- Gives the fingertips and thumb of a robot hand their grip on smooth objects.
- Each plastic tip has a flat seat for it, 16.4 mm long between two steps about 1.3 mm high. The seat is open at both sides, and at its narrow end about 10 mm wide.
- The part has to touch the object before the plastic does.
- Highest load: 18 N, pressed by the thumb. The fingers press less.
- One shape should serve thumb and fingers, and the lab replaces worn ones by hand.
- Fifty a year, indoors.

Grip and easy replacement point to a plain piece of rubber, cut from sheet and glued on. Printing the tips in a soft material would save the glue, but their pin holes need a firm one.

The sheet is 2 mm thick. In a seat 1.3 mm deep, a pad of 1.5 mm would stand only 0.2 mm proud, and trade rubber sheet can be 0.3 mm thinner than its nominal size. Such a pad would lie 0.1 mm below the steps, and the plastic would meet a flat object first. At 2 mm it stands 0.7 mm proud, and still 0.4 mm if the sheet is 0.3 mm thin, so the rubber touches first. The steps at both ends keep it from creeping off its seat.

At 16 mm long it has 0.4 mm of play between the steps. At 9 mm wide, with 3 mm corners, it stays on the flat even at the narrow end, so no edge hangs over to be peeled up. The thumb's 18 N on about 136 mm2 is 0.13 MPa, which is light for rubber. The pad is symmetrical and cannot go on the wrong way round.

The part in FreeCAD (millimetres):

```python
"""Finger pad."""

import FreeCAD as App
import Part
from FreeCAD import Vector

TIP_PAD = (9, 16, 2)  # width, length and thickness; the seat's steps are 1.3 high


def pad(w, h, t, r):
    """A centred block on the XY plane with its upright edges rounded."""
    block = Part.makeBox(w, h, t, Vector(-w / 2, -h / 2, 0))
    upright = [e for e in block.Edges if abs(e.BoundBox.ZLength - t) < 1e-4]
    return block.makeFillet(r, upright)


rubber = pad(*TIP_PAD, 3)

result = rubber
Part.show(result)
```
